At the elbow of a door closer's folding arm, a forearm must swing about an upright pin and also tilt a little up and down, since frames are seldom at the exact height. This piece links the two. Around the pin sits a plastic bush, 15 mm outside, with 12.2 mm between its flange and its barb. The forearm ends in a steel flat 6 mm thick and 14 mm wide that begins 9 mm from the pin's axis and has a 4.2 mm cross hole at 18.5 mm for a 4 mm rivet. Up to 830 N passes along the forearm, either way in direction but largest in compression. It is seen from below, indoors; one per closer makes 150,000 a year.

One strip of DC01, 1.9 mm thick and 12 mm wide, does the job: it wraps the bush and its two legs lie on either side of the forearm's flat. A progressive die makes it, and paint finishes it.

The loop covers about 267 degrees of the bush, so it cannot pull off sideways. Each end then runs straight for 2 mm and bends back by about 44 degrees to lie parallel, 6 mm apart. The inner radius of these bends equals the strip's thickness.

A single rivet through both legs is the tilt axis, and its squeeze keeps the forearm from flopping before it is mounted. The rivet's two shear planes carry 830 / (2 × 12.6) = 33 MPa, and the legs beside the hole 28 MPa. The leg ends are rounded about the rivet at the strip's half width.

The model, in CadQuery:

```python
"""Elbow clip."""

from math import acos, atan2, cos, degrees, hypot, radians, sin
import cadquery as cq

BUSH_D = 15
CLIP_T = 1.9
CLIP_W = 12
CLIP_NECK = 2
RIVET_AT = 18.5
RIVET_HOLE = 4.2
TUBE_WALL = 3
TUBE_GAP = 2 * TUBE_WALL


def clip_bend(gap):
    """The angle through which each leg bends back to lie on a flat end of that thickness."""
    apart = BUSH_D / 2 + 2 * CLIP_T
    return degrees(acos((gap / 2 + 2 * CLIP_T) / hypot(apart, CLIP_NECK)) - atan2(CLIP_NECK, apart))


gap = TUBE_GAP

bend, end = clip_bend(gap), RIVET_AT + CLIP_W / 2


def clip_body(loop_r):
    """The full-width solid inside a clip outline whose loop has that radius."""
    a = radians(bend)
    apart = BUSH_D / 2 + 2 * CLIP_T
    back_r = apart - loop_r
    # centre of the bend that turns the leg back
    x = apart * sin(a) + CLIP_NECK * cos(a)
    y = apart * cos(a) - CLIP_NECK * sin(a)

    loop_x, loop_y = loop_r * sin(a), loop_r * cos(a)
    neck_x, neck_y = x - back_r * sin(a), y - back_r * cos(a)
    mid_x, mid_y = x - back_r * sin(a / 2), y - back_r * cos(a / 2)
    leg_y = y - back_r
    return (
        cq.Workplane("XY")
        .moveTo(end, -leg_y)
        .lineTo(x, -leg_y)
        .threePointArc((mid_x, -mid_y), (neck_x, -neck_y))
        .lineTo(loop_x, -loop_y)
        .threePointArc((-loop_r, 0), (loop_x, loop_y))
        .lineTo(neck_x, neck_y)
        .threePointArc((mid_x, mid_y), (x, leg_y))
        .lineTo(end, leg_y)
        .close()
        .extrude(CLIP_W / 2, both=True)
    )


# rounded leg ends with the rivet hole
legs = (
    cq.Workplane("XZ")
    .slot2D(2 * end, CLIP_W)
    .moveTo(RIVET_AT, 0)
    .circle(RIVET_HOLE / 2)
    .extrude(BUSH_D, both=True)
)

clip = clip_body(BUSH_D / 2 + CLIP_T).cut(clip_body(BUSH_D / 2)).intersect(legs)

result = clip
```
